This beam carries a steering wheel at its rear and slides lengthwise through 250 mm. Datum: its front end, on its axis.

Below it, two size 25 guide blocks stay fixed, 160 mm apart, on a line 20 mm to the right. In mid-travel their middle is 255 mm from the datum; each is 84 mm long. On the left, two screw-bearing blocks sit 33 to 81 and 365 to 413 mm back. Their M6 screws lie 20 mm below the axis, and each has a 5 mm pin 33 mm below it, 8 mm deep.

At the rear, two plates hold a tilting head: 76.2 mm of head, two 1.5 mm washers and 0.8 mm of play must fit between them. Their screws lie 780 and 850 mm back. An actuator bolts to the rear end face with two M8, 20 mm below the axis; a cable box bolts to the front one with two M8, 20 mm above. The wheel takes 15 kg, 1,276 mm back. Two a year.

The head fixes the width: 76.2 + 3 + 0.8 = 80 mm. An 80 × 80 slotted profile puts the two plates exactly there, bolted straight to its sides.

Its slots lie 20 mm off the axis on every face, so guide rail, bearing blocks and plates fasten without drilled rows. The rail has to cover the blocks at both ends of travel, from 8 to 502 mm, and there is room for one of 510 mm. The beam is sawn to 875 mm, which leaves the plates' rear screws 25 mm from the end.

With the slide fully rearward, the wheel is 1.07 m behind the rear guide block. 147 N × 1.07 m = 157 Nm, or about 1 kN over blocks 160 mm apart.

Only a few holes are needed: two cores tapped M8 at each end, the upper pair in front and the lower pair behind, and two blind 5 mm holes for the pins that take the screw's thrust. A plain sawn bar would lack all six: actuator and cable box would have no thread to hold them, and only the grip of the bearing blocks' screws would keep the thrust from pushing the blocks along the slot. The M8 threads are 14 mm deep in front and 17 mm behind. The two 5 mm holes are 8.5 mm deep in the left face, 33 mm below the axis, 57 and 389 mm from the front end, which leaves 0.5 mm under each pin.

The part in FreeCAD (millimetres):

```python
"""Steering beam. It stands on its front end: z runs rearward from there, x to the right and y up."""

import math
import FreeCAD as App
import Part
from FreeCAD import Vector

GRID = 40
LIP, SLOT_DEPTH = 4.5, 12.5
SLOT = [(4.1, 0), (4.1, LIP), (10, LIP), (10, 7), (4.5, SLOT_DEPTH)]
CORE = 6.8
VOID = [(12, 27), (7, 32), (7, 36)]  # half width and distance from the node between four cells
STEER_BEAM_X = (-355, 520)


def polar(length, angle, start=(0, 0)):
    return start[0] + length * math.cos(math.radians(angle)), start[1] + length * math.sin(math.radians(angle))


def mirrored(half):
    """A whole outline from its right half."""
    return half + [(-u, v) for u, v in reversed(half)]


def cells(size):
    """Middles of the grid's cells across a profile of this size."""
    return [GRID / 2 - size / 2 + k * GRID for k in range(size // GRID)]


def prism(points, length):
    """A polygon in the XY plane, extruded upward."""
    wire = Part.makePolygon([Vector(u, v, 0) for u, v in points + points[:1]])
    return Part.Face(wire).extrude(Vector(0, 0, length))


w, h, length = 80, 80, STEER_BEAM_X[1] - STEER_BEAM_X[0]

# Slotted rim with rounded corners
rim = []
half = [(-u, v) for u, v in SLOT]
for k, (along, deep) in enumerate(((w, h), (h, w)) * 2):
    side = [(-along / 2, 0)] + [(c + u, v) for c in cells(along) for u, v in mirrored(half)]
    rim += [polar(v - deep / 2, 90 * k + 90, polar(u, 90 * k)) for u, v in side]
beam = prism(rim, length)
corners = [e for e in beam.Edges if abs(e.CenterOfMass.x) + abs(e.CenterOfMass.y) > (w + h) / 2 - 1]
beam = beam.makeFillet(GRID / 10, corners)

# Cores of the cells
for x in cells(w):
    for y in cells(h):
        beam = beam.cut(Part.makeCylinder(CORE / 2, length, Vector(x, y, 0)))

# Cross-shaped void between the four cells
void = prism(mirrored([(a, -b) for a, b in reversed(VOID)] + VOID), length)
beam = beam.cut(void)
beam = beam.cut(void.rotated(Vector(0, 0, 0), Vector(0, 0, 1), -90))

# Screw holes
for x in cells(w):
    beam = beam.cut(Part.makeCylinder(8 / 2, 14, Vector(x, 20, 0)))  # cable box, in the upper cores
    beam = beam.cut(Part.makeCylinder(8 / 2, 17, Vector(x, -20, length), Vector(0, 0, -1)))  # actuator, in the lower cores
for z in (57, 389):  # thrust pins of the bearing blocks; drawn with flat bottoms
    beam = beam.cut(Part.makeCylinder(5 / 2, 8.5, Vector(-w / 2, -33, z), Vector(1, 0, 0)))

result = beam
Part.show(result)
```
